- Purpose: holds the upper end of a slanting brace to a slotted aluminium mast.
- The mast's face is 30 wide, with a slot 6.2 wide and 10 deep along its middle. It takes M6 slot nuts whose thread lies 2.5 to 8.5 below the face.
- The brace ends in a block 30 thick with a 22 mm bore. The block starts 12 mm off the mast's face.
- One M6 countersunk screw, 10 long, enters the block from the side at mid-thickness, 15 mm from the bore's axis, and must lock it.
- The place on the mast sets the mast plumb. That setting should survive when the brace is taken off.
- Load: 300 N along the brace, nearly parallel to the mast.
- Indoor use, frequent dismantling. 100 a year.

The setting must stay when the brace comes off, so the pin is fastened to the mast and the brace to the pin. An M6 screw runs through the pin's middle into the slot nut. The side screw holds only the brace.

It is a plain turned part in 6061. A collar, 28 mm in diameter and 12 long, bridges the gap and fits on the 30 mm face. The 21.9 mm spigot fills the 30 mm block with 0.1 mm of play. A counterbore 6.5 deep hides the head, and an M6 × 45 screw then reaches 9.5 mm into the 10 mm slot.

The cross thread for the lock screw is 27 mm from the mast. The screw's tip stops 5 mm from the axis, clear of the central screw.

With about 5 kN of clamping, friction holds 0.15 × 5,000 = 750 N against 300 N. Tilting is 300 N × 27 mm = 8 N·m, against 5 kN × 14 mm = 70 N·m.

The part in FreeCAD (millimetres):

```python
"""Brace pin."""

import FreeCAD as App
import Part
from FreeCAD import Vector

X = Vector(1, 0, 0)
CLEARANCE = {3: 3.4, 4: 4.5, 5: 5.5, 6: 6.6}
COUNTERBORE = {3: 6, 4: 8, 5: 10, 6: 11}
GRID, HALF = 30, 15
MAST_GAP = 12
BRACE_PIN_D = 22
BRACE_PIN_COLLAR = 28

collar_r = BRACE_PIN_COLLAR / 2
pin_r = (BRACE_PIN_D - 0.1) / 2
bore_r = CLEARANCE[6] / 2
top = MAST_GAP + GRID

collar = Part.makeCylinder(collar_r, MAST_GAP)
shank = Part.makeCylinder(pin_r, GRID, Vector(0, 0, MAST_GAP))
pin = collar.fuse(shank).removeSplitter()

# The bolt's hole, with the counterbore for its head at the top
pin = pin.cut(Part.makeCylinder(bore_r, top + 2, Vector(0, 0, -1)))
pin = pin.cut(Part.makeCylinder(COUNTERBORE[6] / 2, 6.5 + 1, Vector(0, 0, top - 6.5)))

# Chamfered rims, as (radius, z)
rims = [(bore_r, 0), (collar_r, 0), (collar_r, MAST_GAP), (pin_r, top)]
edges = [
    e for e in pin.Edges
    if isinstance(e.Curve, Part.Circle)
    and any(abs(e.Curve.Radius - r) < 1e-3 and abs(e.CenterOfMass.z - z) < 1e-3 for r, z in rims)
]
pin = pin.makeChamfer(0.5, edges)

# The lock screw's tapped hole, from the side into the bore
lock = Part.makeCylinder(6 / 2, BRACE_PIN_D / 2 - 1, Vector(BRACE_PIN_D / 2, 0, MAST_GAP + HALF), -X)
pin = pin.cut(lock)

result = pin
Part.show(result)
```
